Each arm of a 299 kg spraying drone folds about one vertical pin; please design that pin. Heights are from the joint's mid-plane. The fixed half has two lugs, reamed 14 mm, from 27.4 to 43 mm above and the same below. Between them the arm's knuckle turns on two flanged dry bushes with 14 mm bores, each reaching from 15 to 27 mm out from the mid-plane.

Normally a clamp beside the pin shares the flight load. Assume it has gone slack: the pin then carries the whole bending moment of the arm, 520 N m in hover and 870 N m in a pull-up. It turns by hand a few times a day, in pesticide and wash water, and must come out for service. We need 2,000 a year.

With the clamp slack, 870 N m over the lugs' 70 mm spacing is 12.4 kN. That acts about 14 mm from the bush centres and bends a 14 mm pin to some 660 MPa. Soft stainless would yield, so this is 420 steel, turned from bar, hardened, then ground where it runs. The chromium also copes with wash water.

The running diameter is 13.97 mm, a slide fit in the reamed lugs and the bushes. A head 20 mm across and 3 mm thick rests on the upper lug, so gravity keeps the pin home. Below the lower lug a 13.4 mm groove takes a standard 14 × 1 circlip. The groove starts 86.4 mm under the head, 0.4 mm more than the lugs measure, so the ring always goes in. A 0.8 mm chamfer leads the end through the bushes.

The part in FreeCAD (millimetres):

```python
"""Hinge pin; z runs down from the underside of the head, which lies 43 mm above the joint's mid-plane."""

import FreeCAD as App
import Part
from FreeCAD import Vector

PIN_D = 14
KNUCKLE_OUT = 43
KNUCKLE_PLAY = 0.4


def turned(profile):
    """Revolve a profile of (radius, length) about Z."""
    points = [Vector(r, 0, z) for r, z in profile]
    face = Part.Face(Part.makePolygon(points + points[:1]))
    return face.revolve(Vector(0, 0, 0), Vector(0, 0, 1), 360)


def ring(bore, d, low, high):
    foot = Vector(0, 0, low)
    return Part.makeCylinder(d / 2, high - low, foot).cut(Part.makeCylinder(bore / 2, high - low, foot))


PIN_R, PIN_GROOVE = PIN_D / 2 - 0.015, 2 * KNUCKLE_OUT + KNUCKLE_PLAY  # groove for DIN 471 14 x 1
PIN_PROFILE = [(PIN_R - 0.8, PIN_GROOVE + 4), (PIN_R, PIN_GROOVE + 3.2), (PIN_R, 0), (10, 0), (10, -3)]

pin = turned([(0, PIN_PROFILE[0][1]), *PIN_PROFILE, (0, PIN_PROFILE[-1][1])])
pin = pin.cut(ring(13.4, 20, PIN_GROOVE, PIN_GROOVE + 1.1))

result = pin
Part.show(result)
```
